This gear turns a helicopter servo's arm with 0.255 N m at stall and takes 25 N across its axis; 30,000 a year. Below, it stands on the shoulders of a 1.5 mm sensor shaft, which are z 0; above them the shaft goes on for 1.4 mm as a split end, 1.0 mm across its flats, that must turn with the gear. A 9-tooth pinion (module 0.3, 20°, shift +0.5) drives it from 5.7 mm away between z −2.2 and 0.1, and another gear ends at z −2.3. A 4 × 7 × 2 mm bearing starts at z 2.2, a fixed arc (radius 3.55 to 4.7, from z 0.25 up) has ends 104° either side of neutral and must stop the gear at ±90°, and 3 mm of 20-tooth, 3.9 mm spline with an M2 thread must show above the case at z 5.0.

Wheel, stop, socket and spline in one piece would mean many cuts from bar, and the spline is far finer than module 0.3. So the blank is metal injection moulded in 420 stainless steel, and only the fits are cut: socket, thread, 29 hobbed teeth and ground journal. It is hardened to 39 HRC before the journal is ground.

The stop is a lug 28° wide on top of the wheel, so its sides meet the arc at ±90°. Contact is 0.95 × 1.75 mm, 38 MPa at stall. It ends 0.2 mm under the bearing.

The journal is 3.995 mm and slides into the bearing; the 4.8 mm shoulder stays 0.1 mm below it. The socket begins with a round guide, 1.505 mm across and 2.2 mm deep, which takes the bending. Above it, flats first clear the roots of the shaft's prongs, then close to 0.98 mm and squeeze their tips, which removes the play. The M2 thread is 4 mm deep.

CAD program (CadQuery, mm):

```python
"""Output gear. Here z 0 is the underside of the wheel, 2.2 mm below the shoulders of the sensor's shaft, which are the brief's z 0."""

import math
import cadquery as cq


class Gear:
    def __init__(self, count, shift, tip, thinning):  # tip: outside diameter; thinning: taken off the teeth for play
        self.count, self.shift, self.tip, self.thinning = count, shift, tip, thinning


HEIGHT = 29.6
BOTTOM_H, MID_H, DECK_H = 2.7, 9.7, 4.6
FILM_T = 0.1
BOTTOM_Z = FILM_T
MID_Z = BOTTOM_Z + BOTTOM_H
DECK_Z = MID_Z + MID_H
TOP_Z = DECK_Z + DECK_H
RECESS = 0.9
GEAR_FLOOR = TOP_Z - RECESS
MODULE, PRESSURE_ANGLE, SHIFT, ROOT_ROUND = 0.3, 20, 0.5, 0.06
THINNING = 0.02
OUTPUT_WHEEL = Gear(29, -SHIFT, 9.0, THINNING)
FIRST_FACE, SECOND_FACE, THIRD_FACE, OUTPUT_FACE = 0.5, 0.7, 1.3, 2.3
GEAR_GAP, END_PLAY, PIN_PAD_H = 0.2, 0.05, 0.15
FIRST_Z = GEAR_FLOOR + PIN_PAD_H + END_PLAY
SECOND_Z = FIRST_Z + FIRST_FACE + GEAR_GAP
THIRD_Z = SECOND_Z + SECOND_FACE + GEAR_GAP
OUTPUT_Z = THIRD_Z + THIRD_FACE + GEAR_GAP
LEAD_IN = 0.1
SPLINE_D, SPLINE_ROOT, SPLINE_TEETH, SPLINE_H = 3.9, 3.5, 20, 3.2  # mates with 20-tooth sub-micro servo arms
OUTPUT_L = BOTTOM_Z + HEIGHT - OUTPUT_Z
ARM_THREAD, ARM_PITCH, ARM_THREAD_L, ARM_HOLE_L = 2, 0.4, 4, 5.2  # M2 for the arm's screw
ARM_SINK = 2.2
BEARING_BORE = 4
BEARING_Z = TOP_Z + 6.8
JOURNAL_D, SHOULDER_D = 3.995, 4.8  # the journal slides into the inner ring
SHOULDER_L = BEARING_Z - OUTPUT_Z - 2 * END_PLAY  # the gear stands on the sensor's shaft, and the cover closes clear of it
SOCKET_L, SOCKET_PLAY, KEY_L, KEY_FREE, KEY_PLAY, KEY_PRESS = 2.2, 0.005, 1.5, 1.0, 0.06, 0.02  # a round guide, then flats that squeeze the shaft's split end; fitted dry
LUG_HALF = 14
LUG_BEVEL = 0.25
LUG_TOP = BEARING_Z - OUTPUT_Z - GEAR_GAP
SENSOR_SHAFT = 1.5
SENSOR_FLATS = 1.0
SOCKET_D, SOCKET_FLATS = SENSOR_SHAFT + SOCKET_PLAY, SENSOR_FLATS - KEY_PRESS  # sized in the output gear before it is hardened, the flats to 0.01 either way


def polar(radius, angle):
    return radius * math.cos(angle), radius * math.sin(angle)


def root_d(gear):
    return MODULE * (gear.count - 2.5 + 2 * gear.shift)


def flank(gear):
    """Radius and half angle of one involute flank, from the rounded root up to the tip."""
    alpha = math.radians(PRESSURE_ANGLE)
    base = MODULE * gear.count / 2 * math.cos(alpha)
    at_base = (math.pi / 2 + 2 * gear.shift * math.tan(alpha) - gear.thinning / MODULE) / gear.count + math.tan(alpha) - alpha
    radii = [base + (gear.tip / 2 - base) * (k / 4) ** 1.5 for k in range(5)]
    return [(root_d(gear) / 2 + ROOT_ROUND, at_base)] + [(r, at_base - math.tan(math.acos(base / r)) + math.acos(base / r)) for r in radii]


def teeth(gear):
    """Section of a spur gear, with a tooth on +x."""
    side, step = flank(gear), 2 * math.pi / gear.count
    section = cq.Workplane("XY").moveTo(*polar(side[0][0], -side[0][1]))
    for k in range(gear.count):
        rise, fall = ([polar(r, k * step + way * half) for r, half in side] for way in (-1, 1))
        section = (
            section.lineTo(*rise[1])
            .spline(rise[2:], includeCurrent=True)
            .threePointArc(polar(side[-1][0], k * step), fall[-1])
            .spline(fall[-2:0:-1], includeCurrent=True)
            .lineTo(*fall[0])
            .threePointArc(polar(root_d(gear) / 2, (k + 0.5) * step), polar(side[0][0], (k + 1) * step - side[0][1]))
        )
    return section.close()


def toothed_wheel():
    """The wheel and its stop lug, toothed in one pass and open in the middle for the shaft."""
    rim = OUTPUT_WHEEL.tip / 2
    hobbed = Gear(OUTPUT_WHEEL.count, OUTPUT_WHEEL.shift, OUTPUT_WHEEL.tip + LEAD_IN, OUTPUT_WHEEL.thinning)
    envelope = (
        cq.Workplane("XZ")
        .polyline([(BEARING_BORE / 2, 0), (rim, 0), (rim, LUG_TOP - LUG_BEVEL), (rim - LUG_BEVEL, LUG_TOP), (BEARING_BORE / 2, LUG_TOP)])
        .close()
        .revolve(360, (0, 0), (0, 1))
        .rotate((0, 0, 0), (0, 0, 1), 180)  # seam in a gap between teeth
    )
    beside_lug = (  # stop lug, on top of the wheel
        cq.Workplane("XZ")
        .moveTo(0, OUTPUT_FACE)
        .rect(OUTPUT_WHEEL.tip, LUG_TOP, centered=False)
        .revolve(360 - 2 * LUG_HALF, (0, 0), (0, 1))
        .rotate((0, 0, 0), (0, 0, 1), LUG_HALF)
    )
    return teeth(hobbed).extrude(LUG_TOP).intersect(envelope).cut(beside_lug)


def output_blank(journal, guide, flats):
    """The output gear's shaft before its hole is cut. The spline is finer than any hob here, so it is moulded with the blank"""
    step = 2 * math.pi / SPLINE_TEETH
    serration = [(SPLINE_ROOT / 2, -0.42), (SPLINE_D / 2, -0.12), (SPLINE_D / 2, 0.12), (SPLINE_ROOT / 2, 0.42)]
    journal_top = OUTPUT_L - SPLINE_H
    spline = (
        cq.Workplane("XY", origin=(0, 0, journal_top))
        .polyline([polar(r, (k + part) * step) for k in range(SPLINE_TEETH) for r, part in serration])
        .close()
        .extrude(SPLINE_H)
    )
    arm_lead_in = (  # lead-in for the arm
        cq.Workplane("XZ")
        .polyline([(SPLINE_D / 2 - 0.15, OUTPUT_L), (SPLINE_D / 2 + 0.1, OUTPUT_L - 0.25), (SPLINE_D / 2 + 0.1, OUTPUT_L)])
        .close()
        .revolve(360, (0, 0), (0, 1))
    )
    blank = (
        cq.Workplane("XZ")
        .polyline([
            (0, 0), (SHOULDER_D / 2, 0), (SHOULDER_D / 2, SHOULDER_L),
            (journal / 2, SHOULDER_L), (journal / 2, journal_top - 0.2),
            (SPLINE_D / 2 + 0.005, journal_top),  # lead-in for the bearing
            (0, journal_top),
        ])
        .close()
        .revolve(360, (0, 0), (0, 1))
        .union(spline)
        .cut(arm_lead_in)
        .faces("<Z")
        .workplane(origin=(0, 0, 0))  # guide for the sensor's shaft, whose shoulders stop on its floor
        .cskHole(guide, SENSOR_SHAFT + 4 * LEAD_IN, 60, SOCKET_L)
    )
    for depth, across in ((KEY_FREE, SENSOR_FLATS + KEY_PLAY), (KEY_L, flats)):  # flats that clear the roots of its split end and squeeze the tips
        between = cq.Workplane("XY", origin=(0, 0, SOCKET_L)).rect(2 * SENSOR_SHAFT, across).extrude(depth)
        key = cq.Workplane("XY", origin=(0, 0, SOCKET_L)).circle(guide / 2).extrude(depth).intersect(between)
        blank = blank.cut(key)
    return blank


core = (ARM_THREAD - ARM_PITCH) / 2
arm_hole = (
    cq.Workplane("XZ", origin=(0, 0, OUTPUT_L))
    .polyline([
        (0, 0), (0, -ARM_HOLE_L - core / math.tan(math.radians(59))), (core, -ARM_HOLE_L), (core, -ARM_THREAD_L), (ARM_THREAD / 2, -ARM_THREAD_L),
        (ARM_THREAD / 2, (ARM_THREAD - ARM_SINK) / 2), (ARM_SINK / 2, 0),
    ])
    .close()
    .revolve(360, (0, 0), (0, 1))
)

result = output_blank(JOURNAL_D, SOCKET_D, SOCKET_FLATS).union(toothed_wheel()).cut(arm_hole)
```
